After winding, each stator slot still has an open mouth, and two coils of different phases lie side by side in it. Design one piece that closes the mouth and parts the coils. It slides in from one end.

Sizes from the motor axis:
- The slot is lined. The liner's two lips lie under the tooth tips, inner faces at 22.5 mm, square to teeth 30° apart, with a gap of about 2.1 mm between them.
- The turns begin at 23.05 mm.
- The liner's floor is at radius 33.5.
- The lane between the coils is 1 mm wide.
- The core is 60 mm long. The coils bend round the teeth beyond it and reach 8 mm past its face at their inner edge, 11 mm at the outer.

Supply is a 400 V drive; class F, varnished. Yearly need: 360,000.

One tee does both jobs: its head closes the mouth and its stem parts the phases. The section is constant, so it is extruded in PEI, which stands class F heat, and cut to length.

The head is 0.5 mm thick, for the 0.55 mm between lips and turns. Its two wings are bent to lie flat on the lips, which slope 15° each way, and they overlap each lip by 1.6 mm. Varnish then has a seam to fill instead of an open edge.

The stem is also 0.5 mm thick, which leaves about 0.2 mm on each side in the 1 mm lane for sliding in. It stops 0.1 mm short of the liner's floor.

At 77 mm long the wedge stands 8.5 mm out of each core face. That covers the coils' inner edges completely. At the outer edge the coils have by then curved about 4 mm apart.

The model, in FreeCAD:

```python
"""Slot wedge. A tee: its head shuts the slot's mouth over both lips of the liner, its stem parts the two phases"""

import FreeCAD as App
import Part
from FreeCAD import Vector
from math import radians, tan

STACK_L = 60
TEETH = 12
TOOTH_W = 5
SLOT_IN = 22
SLOT_OUT = 34
LINER_T = 0.5
LINER_R = 0.2
WEDGE_OUT = 8.5
TOOTH_STEP = 360 / TEETH

inner, outer, flank = SLOT_IN + LINER_T, SLOT_IN + 2 * LINER_T, TOOTH_W / 2 + LINER_T + LINER_R
slope = tan(radians(TOOTH_STEP / 2))
length = STACK_L + 2 * WEDGE_OUT

profile = Part.makePolygon([
    Vector(inner, flank, 0),
    Vector(outer, flank, 0),
    Vector(outer, outer * slope, 0),
    Vector(inner, inner * slope, 0),
    Vector(inner, flank, 0),
])
half = Part.Face(profile).extrude(Vector(0, 0, length))
other_half = half.mirror(Vector(0, 0, 0), Vector(0, 1, 0))
half = half.rotated(Vector(0, 0, 0), Vector(0, 0, 1), -TOOTH_STEP / 2)
other_half = other_half.rotated(Vector(0, 0, 0), Vector(0, 0, 1), TOOTH_STEP / 2)
stem = Part.makeBox(SLOT_OUT - outer - 2 * LINER_T - 0.1, LINER_T, length, Vector(outer + LINER_T, -LINER_T / 2, 0))
wedge = half.multiFuse([other_half, stem]).removeSplitter()

result = wedge
Part.show(result)
```
